A geared arm swings 6° each way beside a wall, about the axis of the motor that drives it. We need the pivot on the motor's side: it must let the shaft through, seal arm and wall, and come out by hand tools so that the arm can be lifted away.

Distances run along the axis from the wall's motor face toward the arm. The wall is 6 mm thick, bored 25 mm, and opened to 30 mm for the first 4.5 mm. The arm's cover lies from 6.5 to 13 mm, with a 22 mm bore; gears turn beyond it. On the motor's side, the wall's recess and the cover's bore each start with a lead-in 1.4 mm long, 1 mm wider across at its mouth. The gearhead is screwed to the wall's face. Its pilot, 22 mm across and 1.4 mm long, enters the wall and must be centred. The shaft is 10 mm, with a key whose corners reach 6.4 mm from the axis.

The pivot carries up to 300 N sideways and must limit the arm's float toward the wall to 0.2 mm. Grease is on one side, hosed coal dust outside. 100 a year.

The part is a stepped bush, put in from the motor's side and held there by the gearhead. No fastener of its own is needed.

Its 29.96 mm head fills the wall's recess, and its 21.95 mm nose carries the cover. Both fits are turned in one holding, so arm and wall share an axis. A 24.8 mm collar between them ends 0.2 mm short of the cover and limits the float. A 22 mm recess, 1.5 mm deep, centres the gearhead.

Phosphor bronze suits slow swinging against aluminium. About 2.6 mm of the nose bears beside its seal: 300 / (22 × 2.6) = 5.2 MPa.

Nose and head each have a groove 2 mm wide and 1.2 mm deep for a 1.5 mm O-ring, squeezed by a fifth. One keeps grease in the arm, the other keeps water out of the motor's bay. The 14 mm bore clears the key's corners by 0.6 mm, and 5 mm of M16 thread in it lets a bolt draw the part out.

The model, in FreeCAD:

```python
"""Trunnion."""

import FreeCAD as App
import Part
from FreeCAD import Vector

PITCH = {2.5: 0.45, 3: 0.5, 4: 0.7, 5: 0.8, 6: 1, 8: 1.25, 12: 1, 16: 2, 25: 1.5}
RING_GLAND = 1.2
RING_GROOVE = 2
BUSH_PLAY = 0.2
ARM_FAR = 29
LID_T = 6.5
LID_FAR = ARM_FAR + LID_T
TRUNNION_D, TRUNNION_COLLAR, TRUNNION_HEAD, TRUNNION_HEAD_T, TRUNNION_THREAD, TRUNNION_THREAD_DEPTH = 22, 25, 30, 4.5, 16, 5
TRUNNION_RINGS = (31.8, 38.5)
CASE_FAR = 42
GEARHEAD_PILOT_T = 1.4
MOTOR_PILOT = 22


def turned(*profile):
    """Revolves (radius, z) points about z; a third number chamfers that corner."""
    corners = [Vector(p[0], 0, p[1]) for p in profile]
    points = []
    for k, (r, z, *size) in enumerate(profile):
        here = corners[k]
        beside = [corners[k - 1], corners[(k + 1) % len(corners)]]
        points += [here + (other - here).normalize() * size[0] for other in beside] if size else [here]
    section = Part.Face(Part.makePolygon(points + [points[0]]))
    return section.revolve(Vector(0, 0, 0), Vector(0, 0, 1), 360)


def groove(r, z, width=RING_GROOVE, depth=RING_GLAND):
    """Its four corners in a turned profile, from z upward; in a bore the depth is negative."""
    return [(r, z), (r - depth, z), (r - depth, z + width), (r, z + width)]


TRUNNION_NOSE, PILOT_FLOOR = ARM_FAR + BUSH_PLAY, CASE_FAR - GEARHEAD_PILOT_T - 0.1


def make_trunnion():
    """A slip fit in cover and wall, with an O-ring in each; the gearhead, which it centres, holds it in, and its collar ends the arm's float. The motor's shaft and key pass through it.
    To free the arm, the side plates that close the motor's bay, the gearmotor and the bar that holds the arm down against its springs come off, an M16 bolt draws the bush by hand, the pin that carries the arm's other side is pulled, and the arm lifts out.
    The wall's motor face lies at z = 42, and the arm toward lower z."""
    nose, collar, head = TRUNNION_D / 2 - 0.025, TRUNNION_COLLAR / 2 - 0.1, TRUNNION_HEAD / 2 - 0.02
    bore, thrust, shoulder = (TRUNNION_THREAD - PITCH[TRUNNION_THREAD]) / 2, LID_FAR + BUSH_PLAY, CASE_FAR - TRUNNION_HEAD_T
    thread, thread_end = TRUNNION_THREAD / 2, PILOT_FLOOR - TRUNNION_THREAD_DEPTH
    return turned((bore, TRUNNION_NOSE), (nose, TRUNNION_NOSE, 0.3), *groove(nose, TRUNNION_RINGS[0]), (nose, thrust), (collar, thrust), (collar, shoulder), (head, shoulder, 0.3),
                  *groove(head, TRUNNION_RINGS[1]), (head, CASE_FAR), (MOTOR_PILOT / 2, CASE_FAR, 0.3), (MOTOR_PILOT / 2, PILOT_FLOOR),
                  (thread, PILOT_FLOOR), (thread, thread_end), (bore, thread_end))


result = make_trunnion()
Part.show(result)
```
